The fastest reduction gear of a micro hobby servo turns at 4,900 rpm on a fixed 1.16 mm steel pin and passes about 4 mN m at stall, greased and in damp air. Heights count from the deck: the gear rests on a 3 mm boss 0.3 mm high, which stands in a round relief 6 mm wide and 0.1 mm deep, and has the next gear above it at 2.9 mm; its nylon driver has 9 teeth of module 0.2, a 2.39 mm tip diameter and 5.55 mm of centre distance, and spans 0 to 2.1 mm; the nylon wheel that it drives has 39 teeth of module 0.25, a 9.76 mm tip diameter and 5.9 mm of centre distance, and spans 1.3 to 2.7 mm. Ratios are 48:9 in and 39:9 out at 25° pressure angle, the housing wall stands 5.1 mm from the pin, and the yearly number is 2,000,000.

Height is the scarce thing here. The wheel must fit between the deck and the next wheel at 1.3 mm, so its face is only 0.7 mm, starting 0.4 mm above the deck. With the deck's relief, that gap leaves room for the stubs of three moulding gates under the web, 0.4 mm even when the gear rests on its boss. They stand proud of the web, which is too thin for sunk gate pockets.

The tooth forces are about 1 N at the wheel and 4 N at the pinion, so PA6 is strong enough, and it fills the fine teeth in an injection mould. Wheel and pinion are one piece: 48 teeth with a 9.5 mm tip diameter, which clears the wall, under 9 teeth with a 3.04 mm tip diameter.

The pinion's profile is shifted outward by 0.9 module, which leaves a rim of 0.33 mm around the 1.2 mm bore. The bore runs with 0.04 mm of play and has a 0.3 mm lead-in below, so the gear drops over the pin.

The part in build123d (millimetres):

```python
"""First gear. z = 0 is the wheel's underside, 0.4 mm above the deck."""

from math import acos, atan2, cos, hypot, pi, radians, sin, sqrt, tan
from build123d import *

DECK_Z = 16
LEAD_IN = 0.3
END_PLAY = 0.1
STAGES = [(0.2, 9, 48), (0.25, 9, 39), (0.3, 9, 31), (0.4, 7, 23)]
PRESSURE_ANGLE = 25
PINION_SHIFTS = [0.8, 0.9, 0.35, 0.2]  # in modules
TIP_CLEARANCE, BACKLASH = 0.2, [0.3, 0.2, 0.05, 0.05]  # in modules; the bearings' play adds 0.1 or more to the backlash
SWELL = [0.04, 0.04, 0, 0]  # how far a pair grows together in room air
PINION_TIP_D, WHEEL_TIP_D = [2.39, 3.04, 3.48, 3.72], [9.5, 9.76, 9.44, 9.5]
MOTOR_TO_PIN, PIN_TO_OUTPUT = 5.55, 5.9  # under the standard 5.7 and 6, so that the wheels clear the walls
CENTRES = [MOTOR_TO_PIN] + 3 * [PIN_TO_OUTPUT]
WHEEL_T, WHEEL_GAP, DECK_GAP = [0.7, 1.4, 1.9, 3.6], 0.2, 0.4
WHEEL_Z = [DECK_Z + DECK_GAP + k * WHEEL_GAP + sum(WHEEL_T[:k]) for k in range(4)]
GEAR_TOP_Z = [WHEEL_Z[2] - END_PLAY, WHEEL_Z[3] - END_PLAY, WHEEL_Z[3] + WHEEL_T[3]]
DISH_D, DISH_HUB_D, DISH_DEPTH = 7.4, 4.4, [0.1, 0.28, 0.38]
GATES, GATE_RING_R, GATE_POCKET_DEPTH = 3, [2.3, 2.95, 2.2], [0, 0.4, 0.4]
GATE_POCKET_D = 1.2
GATE_POCKET_FLOOR_D = 0.8
PIN_BORE = 1.2
ON_FLOOR = (Align.CENTER, Align.CENTER, Align.MIN)


def level(z):
    return Plane.XY.offset(z)


def polar(r, angle):
    return (r * cos(angle), r * sin(angle))


def involute(angle):
    return tan(angle) - angle


def involute_gear(stage, teeth, shift, tip_r, mate_teeth, mate_tip_r):
    """Outline of a spur gear with a tooth on +X. Where the mate's tips leave the flank, it runs on smoothly into a round root."""
    module, centres, alpha = STAGES[stage][0], CENTRES[stage] - SWELL[stage], radians(PRESSURE_ANGLE)
    base_r, mate_base_r = (module * count / 2 * cos(alpha) for count in (teeth, mate_teeth))
    line_of_action = sqrt(centres ** 2 - (base_r + mate_base_r) ** 2)
    foot_r = hypot(base_r, max(0, line_of_action - sqrt(mate_tip_r ** 2 - mate_base_r ** 2)))
    root_r = centres - mate_tip_r - module * TIP_CLEARANCE
    half_at_base = (pi / 2 + 2 * shift * tan(alpha) - BACKLASH[stage] / 2) / teeth + involute(alpha)
    radii = [foot_r + (tip_r - foot_r) * (k / 4) ** 1.5 for k in range(5)]
    flank = [(r, half_at_base - involute(acos(base_r / r))) for r in radii]
    step, tip_half = 2 * pi / teeth, flank[-1][1]
    gap_half = step / 2 - flank[0][1]
    foot, lean = Vector(polar(foot_r, gap_half)), acos(base_r / foot_r) + gap_half
    pull = foot - Vector(1, tan(lean)) * (foot.X - root_r) * 4 / 3
    root = [(point.length, side * atan2(point.Y, point.X)) for point, side in ((foot, -1), (pull, -1), (pull, 1), (foot, 1))]
    with BuildSketch() as outline:
        with BuildLine():
            for middle in (k * step for k in range(teeth)):
                for side in (-1, 1):
                    Spline([polar(r, middle + side * half) for r, half in flank])
                ThreePointArc([polar(tip_r, middle + side * tip_half) for side in (-1, 0, 1)])
                Bezier([polar(r, middle + step / 2 + angle) for r, angle in root])
        make_face()
    return outline.sketch


def pinion_outline(stage):
    _, teeth, wheel = STAGES[stage]
    return involute_gear(stage, teeth, PINION_SHIFTS[stage], PINION_TIP_D[stage] / 2, wheel, WHEEL_TIP_D[stage] / 2)


def wheel_outline(stage):
    """The wheel takes the shift that its pinion and the centre distance leave."""
    module, pinion, teeth = STAGES[stage]
    alpha = radians(PRESSURE_ANGLE)
    working = acos(module * (pinion + teeth) / 2 * cos(alpha) / CENTRES[stage])
    shift = (involute(working) - involute(alpha)) * (pinion + teeth) / (2 * tan(alpha)) - PINION_SHIFTS[stage]
    return involute_gear(stage, teeth, shift, WHEEL_TIP_D[stage] / 2, pinion, PINION_TIP_D[stage] / 2)


def pinion_teeth(stage, height):
    """A pinion whose teeth are chamfered at the top, where its wheel slides into mesh."""
    top_r = PINION_TIP_D[stage] / 2 - LEAD_IN
    with BuildPart() as part:
        extrude(pinion_outline(stage), height, dir=(0, 0, 1))
        Cone(top_r + height, top_r, height, align=ON_FLOOR, mode=Mode.INTERSECT)
    return part.part


def mouth(d, size=LEAD_IN):
    """Lead-in of a hole of diameter d that opens upward at the origin."""
    with BuildPart() as part:
        Cone(d / 2 - size, d / 2 + size, 2 * size, align=(Align.CENTER, Align.CENTER, Align.MAX))
    return part.part


def on(z, points=((0, 0),), flipped=False):
    """Places at height z, pointing up or down."""
    return Locations(*[Location((x, y, z), (180 * flipped, 0, 0)) for x, y in points])


def compound_gear(stage, bore_d):
    """The wheel of one stage under the pinion of the next."""
    face, height = WHEEL_T[stage], GEAR_TOP_Z[stage] - WHEEL_Z[stage]
    with BuildPart() as gear:
        extrude(wheel_outline(stage), face, dir=(0, 0, 1))
        with BuildSketch(level(face)):
            Circle(DISH_D / 2)
            Circle(DISH_HUB_D / 2, mode=Mode.SUBTRACT)
        extrude(amount=-DISH_DEPTH[stage], mode=Mode.SUBTRACT)
        with on(face):
            add(pinion_teeth(stage + 1, height - face))
        Cylinder(bore_d / 2, height, align=ON_FLOOR, mode=Mode.SUBTRACT)
        if GATE_POCKET_DEPTH[stage]:
            with PolarLocations(GATE_RING_R[stage], GATES):
                Cone(GATE_POCKET_D / 2, GATE_POCKET_FLOOR_D / 2, GATE_POCKET_DEPTH[stage], align=ON_FLOOR, mode=Mode.SUBTRACT)
    return gear.part


stage = 0

with BuildPart() as gear:
    add(compound_gear(stage, PIN_BORE))
    with on(0, flipped=True):
        add(mouth(PIN_BORE), mode=Mode.SUBTRACT)

result = gear.part
```
